A hand-turned focusing screw carries an optical head of about 12 kg; allow 150 N. This part holds the screw's thrust bearing above a 25 mm thick iron saddle and steadies its shaft. Take the saddle's top face as datum. The bearing, bore 10 mm and outside 24 mm, must rest 73 mm above it, so that the handwheel clears an air duct. The saddle has a through hole tapped M16 × 1.5. The shaft is 9.96 mm in diameter, and a collar on it comes up to 15.25 mm below the datum and must be stopped there with about 0.25 mm of play. Keep within 20 mm of the shaft's axis. The shaft turns slowly, with little oil. Two a year.

The shaft turns inside this piece with hardly any oil, so I make it of phosphor bronze and let it be its own bush. A 10 mm reamed bore leaves 0.04 mm of play on the shaft, over 88 mm of length, which keeps the handwheel from rocking.

Above the saddle the sleeve is 22 mm across and 73 mm high, and the thrust bearing lies on its top. The weight goes down through the 22 mm shoulder on to the saddle's face: 150 N on 179 mm² is under 1 MPa. The M16 × 1.5 thread below, 12 mm long, only holds the sleeve down. A 3 mm relief above it lets the shoulder seat fully.

The lower end stops 15 mm below the datum, so the shaft's collar meets it after 0.25 mm. It is all round about one axis, and is turned, threaded and reamed on the lathe.

The part in build123d (millimetres):

```python
"""Focus sleeve. The saddle's top face, the datum, is at z = 8."""

import math
from build123d import *

def about(middle, size):
    return middle - size / 2, middle + size / 2


SADDLE = ((-270, 140), about(0, 320), (0, 8))
SLEEVE_TOP = 81
FOCUS_SLEEVE = [(5, -7), (8, -7, 1), (8, 5), (6.9, 5), (6.9, SADDLE[2][1]), (11, SADDLE[2][1]), (11, SLEEVE_TOP, 0.5), (5, SLEEVE_TOP, 0.3)]


def half_section(profile):
    """The corners of a turned piece's half section, with its chamfers cut."""
    corners = []
    for k, (r, z, *edge) in enumerate(profile):
        for other in (profile[k - 1], profile[(k + 1) % len(profile)]) if edge else ():
            share = edge[0] / math.dist((r, z), other[:2])
            corners.append((r + (other[0] - r) * share, z + (other[1] - z) * share))
        if not edge:
            corners.append((r, z))
    return corners


def turned(profile):
    with BuildSketch(Plane.XZ) as section:
        Polygon(*half_section(profile), align=None)
    revolve(section.sketch, Axis.Z)


with BuildPart() as sleeve:
    turned(FOCUS_SLEEVE)

result = sleeve.part
```
